A restaurant robot stacks its electronics in storeys, and this is the upper floor, which carries the computer. Positions in mm from a datum on the centre line, x rearward, y to the right.

- It rests on four pillars at (-90, ±40) and (130, ±112), and M8 screws from above clamp it under the steel foot of the robot's spine.
- The computer, 0.52 kg, stands on it, held by the M4 studs of four posts at (-222, ±72) and (-146, ±72), which pass through its flange and this floor into nuts. The posts also carry a light drip cover.
- The storey below is 80 high. Its circuit breaker, at x 30 to 110 and y -38 to -2, must stay within reach from above.
- Cables pass up through the middle and need tying ahead of the front pillars.
- Nuts for the computer can't be held from below once it is fitted.
- Dry indoor air; 150 a year.

The load is small: under 1 kg, about 94 mm ahead of the front pillars, is less than 1 N m. A flat 3 mm sheet of 5052 aluminium takes that at a few MPa without any folded edge, so laser cutting and deburring finish the piece.

The outline follows what it carries. It is 176 mm wide under the computer and 260 mm wide at the rear pillars. Four 5.4 mm holes take pressed-in M4 nuts, since no spanner gets underneath later. The pillar holes are 9 mm for M8, which lets the stack settle before it is clamped.

One window, 97 by 77 mm with round corners, serves two needs: the cables rise through it, and it uncovers the breaker's lever and terminal screws. Two pairs of slots at x = -119 take cable ties.

The part in CadQuery (millimetres):

```python
"""Top deck."""

import cadquery as cq

SIDES = (-1, 1)
DECK_T = 3
PILLARS = [(x, s * y) for x, y in ((-90, 40), (130, 112)) for s in SIDES]
COMPUTER_X = -184
COMPUTER_HOLES = [(a * 38, b * 72) for a in SIDES for b in SIDES]


def both(half):
    """The corners of a symmetric outline from one half."""
    return half + [(x, -y) for x, y in reversed(half)]


def window(u0, v0, u1, v1, r):
    return (
        cq.Workplane("XY")
        .center((u0 + u1) / 2, (v0 + v1) / 2)
        .rect(u1 - u0, v1 - v0)
        .extrude(DECK_T)
        .edges("|Z")
        .fillet(r)
    )


def shifted(points, x, y):
    return [(x + a, y + b) for a, b in points]


COMPUTER_SCREWS = shifted(COMPUTER_HOLES, COMPUTER_X, 0)
CLINCH_HOLE = {3: 4.2, 4: 5.4, 6: 8.7}
TOP_TIES, CABLE_WAY = [(-119, 24), (-119, -72)], (15, -42, 112, 35, 10)  # it also uncovers the breaker's lever and terminal screws


def tie_slots(*places):
    return [window(x - 4, y + s * 5 - 1.5, x + 4, y + s * 5 + 1.5, 1) for x, y in places for s in SIDES]


def top_deck():
    corners = [(-242, 88, 15), (-60, 88, 40), (100, 130, 20), (148, 130, 15)]
    deck = cq.Workplane("XY").polyline(both([(x, y) for x, y, _ in corners])).close().extrude(DECK_T)
    for x, _, r in corners:
        deck = deck.edges("|Z").filter(lambda e: abs(e.Center().x - x) < 1e-3).fillet(r)

    deck = (
        deck.pushPoints(PILLARS)
        .circle(9 / 2)
        .cutThruAll()
        .pushPoints(COMPUTER_SCREWS)
        .circle(CLINCH_HOLE[4] / 2)
        .cutThruAll()
    )
    for opening in [window(*CABLE_WAY), *tie_slots(*TOP_TIES)]:
        deck = deck.cut(opening)
    return deck


result = top_deck()
```
